- Holds the headed stem of an air cylinder's rod against a tool plate, yet lets it float.
- Datum: the plate's rear face and the cylinder's axis (x across, y up).
- Stem: head 16.7 mm across and 3.2 thick, touching the plate; shank 12.4. It needs 0.7 mm of freedom sideways and about 0.1 along the axis.
- Two #8-32 screws come through the plate at (8, 9.5) and (-8, -9.5) and stand 6.7 mm out of it.
- The plate has two more holes at (±15.9, -7.9). Screw heads in 8.2 counterbores must still go in there from behind.
- Pull 140 N in use, 431 N at 17 bar.
- It moves into a slot 31.75 wide. 1,000 a year.

This is a small plate with a stepped hole, and the depth of the step sets the end play. I mill it from 6061-T6, cutting the recess and the face round it from one zero.

It is 25.4 mm square and 7.4 thick, which clears the slot by 3 mm a side. The recess is 18.2 across and 3.3 deep; the shank's hole is 13.9. That gives 0.75 of float and 0.1 of end play.

Behind the stem's head 4.1 mm remain. In shear, 431 N over π x 16.7 x 4.1 = 215 mm² is 2 N/mm².

The two tapped holes take all 6.7 mm of screw without its tip standing out.

The other two screw heads would foul the sides, so an 8.6 mm cutter notches each side by 1.1 mm.

The model, in build123d:

```python
"""Coupler flange. It bears on the tool plate at z = 0."""

from collections import namedtuple
from build123d import *

Thread = namedtuple("Thread", "d pitch drill")
NO8_32 = Thread(0.164 * IN, IN / 32, 3.45)
EDGE = 0.3
SMALL_SLIDE_HOLES = [(i * 0.625 * IN, -0.31 * IN) for i in (-1, 1)]  # 1/4-20 pair for the next smaller slide
TOOL_SINK_D = 8.2
COUPLER_HOLES = [(8.0, 9.5), (-8.0, -9.5)]
FLANGE_W, FLANGE_T = IN, 7.4
FLANGE_NOTCH_D = TOOL_SINK_D + 0.4  # lets screw heads into the two tool holes beside the flange
STEM_D = 12.4
STEM_HEAD_D = 16.7
STEM_HEAD_T = 3.2
FLOAT, END_PLAY = 0.75, 0.1

with BuildPart() as flange:
    with BuildSketch():
        RectangleRounded(FLANGE_W, FLANGE_W, EDGE)
    extrude(amount=FLANGE_T)
    with Locations(Rot(180, 0, 0)):
        CounterBoreHole(STEM_D / 2 + FLOAT, STEM_HEAD_D / 2 + FLOAT, STEM_HEAD_T + END_PLAY)
    chamfer(flange.faces().sort_by(Axis.Z)[0].inner_wires()[0].edges(), EDGE)
    with Locations(COUPLER_HOLES):
        Hole(NO8_32.d / 2)
    with Locations(SMALL_SLIDE_HOLES):
        Hole(FLANGE_NOTCH_D / 2)

result = flange.part
```
